The electrics of a packing machine sit behind a hinged door in the cabinet's side. Design the door leaf.

Datum: the opening's lower corner on the hinge side, which is the right one seen from outside, and the cabinet's outer face.

- Opening 405 wide, 710 high; the leaf closes flush.
- Hinge axis 18 from the edge and 8 behind the face. Lugs 3 thick fill the opening's height at 0 to 3 and 707 to 710.
- Two bought hinges with 5 mm pins, each fixed by two M3 screws 34 apart. The pin reaches 33 from the hinge's middle; its axis lies 6.8 from the hinge's mounting face.
- Bought latch: cut-out 17 x 72 upright, centred 363 across and 353 up.
- A fixed stop near the latch edge lies 15 behind the face. A safety switch there is pressed by a surface 13.8 in front of the stop.
- Earth: a bought M6 weld stud on the leaf's inner face, 78 across and 290 up, takes the bond wire from the cabinet.
- Must open past 120 degrees. 300 a year.

The stop and the switch set the section. A shallow pan of 1.2 mm sheet with edges folded 15 deep rests its rim on the stop, and its inner face then lies 13.8 in front and presses the switch. The folds also stiffen a leaf of 400 x 703 that would be limp as a flat sheet.

The leaf leaves 2 mm at the hinge edge and 3 at the latch edge. Its lower rim rides on the bottom lug, and 1 mm stays free under the top one.

The hinges sit inside, 27 from each end, so their pins stick out 6 through 5.5 holes in the top and bottom folds and into the lugs. Their screws pass through 3.4 holes in the face. A base 6.8 from the pin plus 1.2 of sheet puts the axis at the required 8.

The pins turn with play and are no sure earth for a steel leaf in front of mains wiring, so the bond wire goes to the M6 stud. This is welded on after folding and needs no hole; the program leaves it out, but the door must not go into use without it.

304 suits daily wiping. Laser and brake need no tooling at 300 a year.

The part in CadQuery (millimetres):

```python
"""Door leaf. The origin is the middle of its outer face; x runs to the latch edge, y up and z into the cabinet.

The brief's datum lies at (-202, -354.5, 0). The constants ending in _X, _Y and _Z are places in the cabinet.
"""

import cadquery as cq

NEAR, FAR = -1, 1  # signs for the two sides of the leaf
SIDES = (NEAR, FAR)
CLEAR = {3: 3.4, 4: 4.5, 5: 5.5, 6: 6.6, 8: 9, 10: 11}
SKIN = 1.2
STOUT = 1.5
TRAY_W = 500
HALF_W = TRAY_W / 2 - STOUT
DOOR_X, DOOR_Z, DOOR_D = (-814, -414), (88, 791), 15
HINGE_X, HINGE_Y, HINGE_IN, HINGE_PITCH = -430, 8 - HALF_W, 27, 34
LATCH_X = -775
LATCH_Z = 438
LATCH_W = 17
LATCH_L = 72


def about(size):
    return -size / 2, size / 2


def channel(length, width, depth, t, ears):
    """A sheet along x with its long sides folded up at inner radius t; ears widen the legs."""
    low = (True, True, False)
    inside = (
        cq.Workplane("XY", origin=(0, 0, t))
        .box(length, width - 2 * t, depth, centered=low)
        .edges("|X and <Z")
        .fillet(t)
    )
    legs = (
        cq.Workplane("XY", origin=(0, 0, 2 * t))
        .pushPoints([(0, s * (width - t) / 2) for s in SIDES])
        .rect(length + 2 * ears, t)
        .extrude(depth - 2 * t)
    )
    return (
        cq.Workplane("XY")
        .box(length, width, depth, centered=low)
        .edges("|X and <Z")
        .fillet(2 * t)
        .cut(inside)
        .union(legs)
    )


def pan(length, width, depth, t):
    """A sheet on z = 0 with its long sides and its ends folded up."""
    ears = t - 0.2
    sides = channel(length - 4 * t, width, depth, t, ears)
    ends = channel(width - 4 * t, length, depth, t, ears)
    return sides.union(ends.rotate((0, 0, 0), (0, 0, 1), 90))


width, height = DOOR_X[1] - DOOR_X[0], DOOR_Z[1] - DOOR_Z[0]
hinge, latch = (sum(DOOR_X) / 2 - x for x in (HINGE_X, LATCH_X))

latch_hole = (
    cq.Workplane("XY", origin=(latch, LATCH_Z - sum(DOOR_Z) / 2, 0))
    .rect(LATCH_W, LATCH_L)
    .extrude(SKIN)
    .edges("|Z")
    .fillet(0.5)
)
hinge_holes = (
    cq.Workplane("XY")
    .pushPoints([(hinge, s * (height / 2 - HINGE_IN) + v) for s in SIDES for v in about(HINGE_PITCH)])
    .circle(CLEAR[3] / 2)
    .extrude(SKIN)
)
pin_holes = (
    cq.Workplane("XZ", origin=(hinge, 0, HINGE_Y + HALF_W))
    .circle(5.5 / 2)
    .extrude(height / 2, both=True)
)

result = pan(width, height, DOOR_D, SKIN).cut(latch_hole).cut(hinge_holes).cut(pin_holes)
```
